Each rear wheel of a vineyard tractor is driven through a planetary reduction, with three of these gears between a sun and a fixed ring.

- Sun: 18 teeth; ring: 72 teeth; both module 3, 20°
- Each gear turns on a bought needle bearing set, 35 mm bore, 50 mm outside, 48 mm long, pressed into it: two 20 mm bearings, with an 8 mm spacer between their inner rings
- It sits between the carrier's face and a collar on its pin, 48 mm apart; the collar is 41 mm over
- The ring's teeth lie 4 to 48 mm from the carrier's face
- Rated torque at the wheel: 6 kNm, shared by three gears on a 67.5 mm radius
- Runs in oil; 720 a year

The tooth count follows from the neighbours: (72 − 18) / 2 = 27. Each pin carries 6,000 / (3 × 0.0675) = 29.6 kN, so each mesh takes 14.8 kN.

The gear fills the gap to 47.4 mm, with 0.3 mm free at each side. The ring meets 43.7 mm of that, which gives about 320 MPa at the tooth root. Because the gear meshes on both sides, that bending reverses every turn. I therefore choose 16MnCr5, case-hardened for a hard flank over a tough core.

A 41 mm collar on the pin doesn't hold the gear. It is 9 mm smaller than the gear's bore, so it stops only the bearing's inner rings, and the gear can creep along its pin toward the brake. I therefore ask the pin's designer for a 60 mm collar, before any pins are made. It covers 4.5 mm of the gear's flat face all round, stays inside the teeth's 73.5 mm root circle and clears the sun's tips by 7.5 mm. The gear itself needs no change for it.

Under the teeth 11.8 mm of metal remains round the bearing, enough to keep the bore round. The blank is turned and hobbed straight through, with no shoulder in the way. After hardening the bore is ground to 49.98 mm, so that the bearing's turning outer ring sits tight. The two outer rings are pressed in flush with the gear's faces, 7.4 mm apart, which keeps the 0.3 mm free at each side.

CAD program (CadQuery, mm):

```python
"""Planet."""

import math
import cadquery as cq

FINAL_MODULE = 3
PLANET = 27
PLANET_NEEDLES = (35, 50, 48)
TIGHT = 0.02  # interference under a turning bearing ring: m5 on shafts, N6 in gears


def sin(angle):
    return math.sin(math.radians(angle))


def cos(angle):
    return math.cos(math.radians(angle))


def tan(angle):
    return math.tan(math.radians(angle))


def polar(radius, angle):
    return radius * cos(angle), radius * sin(angle)


PRESSURE_ANGLE, BACKLASH, HOB_TIP = 20, 0.06, 0.2  # backlash and the hob's tip radius in modules


def half_tooth(module, teeth, radius, thinning):
    """The angle from a tooth's middle to its involute flank at this radius."""
    pitch = module * teeth / 2
    roll = math.acos(min(pitch * cos(PRESSURE_ANGLE) / radius, 1))
    return math.degrees((math.pi * module / 2 - thinning) / (2 * pitch) + tan(PRESSURE_ANGLE) - math.tan(roll) + roll) - PRESSURE_ANGLE


def gear_outline(module, teeth):
    """Hobbed involute teeth with their root fillets; one tooth lies on +x."""
    pitch, tip, step = module * teeth / 2, HOB_TIP * module, 360 / teeth
    depth = 1.25 * module - tip
    flat = module * (math.pi / 4 + BACKLASH / 2) - depth * tan(PRESSURE_ANGLE) - tip / cos(PRESSURE_ANGLE)
    root = []
    for lean in (0, 52, 90 - PRESSURE_ANGLE):
        across, high = depth * tan(lean) + tip * sin(lean), pitch - depth - tip * cos(lean)
        root.append((math.hypot(across, high), step / 2 - math.degrees((flat - depth * tan(lean)) / pitch + math.atan2(across, high))))
    top = pitch + 1.05 * module
    flank = [root[-1], *[(r, half_tooth(module, teeth, r, BACKLASH * module)) for r in (0.6 * root[-1][0] + 0.4 * top, top)]]

    outline = cq.Workplane("XY").moveTo(*polar(root[0][0], -root[0][1]))
    for middle in (k * step for k in range(teeth)):
        rising = [polar(r, middle - a) for r, a in root + flank[1:]]
        falling = [polar(r, middle + a) for r, a in root + flank[1:]]
        outline = (
            outline
            .threePointArc(rising[1], rising[2])
            .threePointArc(rising[3], rising[4])
            .threePointArc(polar(top, middle), falling[4])
            .threePointArc(falling[3], falling[2])
            .threePointArc(falling[1], falling[0])
            .lineTo(*polar(root[0][0], middle + step - root[0][1]))
        )
    return outline.close()


PLANET_WIDTH = PLANET_NEEDLES[2] - 0.6


def make_planet():
    blank = (
        cq.Workplane("XY")
        .circle(FINAL_MODULE * (PLANET + 2) / 2)
        .circle((PLANET_NEEDLES[1] - TIGHT) / 2)
        .extrude(PLANET_WIDTH)
        .faces("|Z").edges().chamfer(0.5)
    )
    teeth = gear_outline(FINAL_MODULE, PLANET).extrude(PLANET_WIDTH)
    return blank.intersect(teeth, clean=True)


result = make_planet()
```
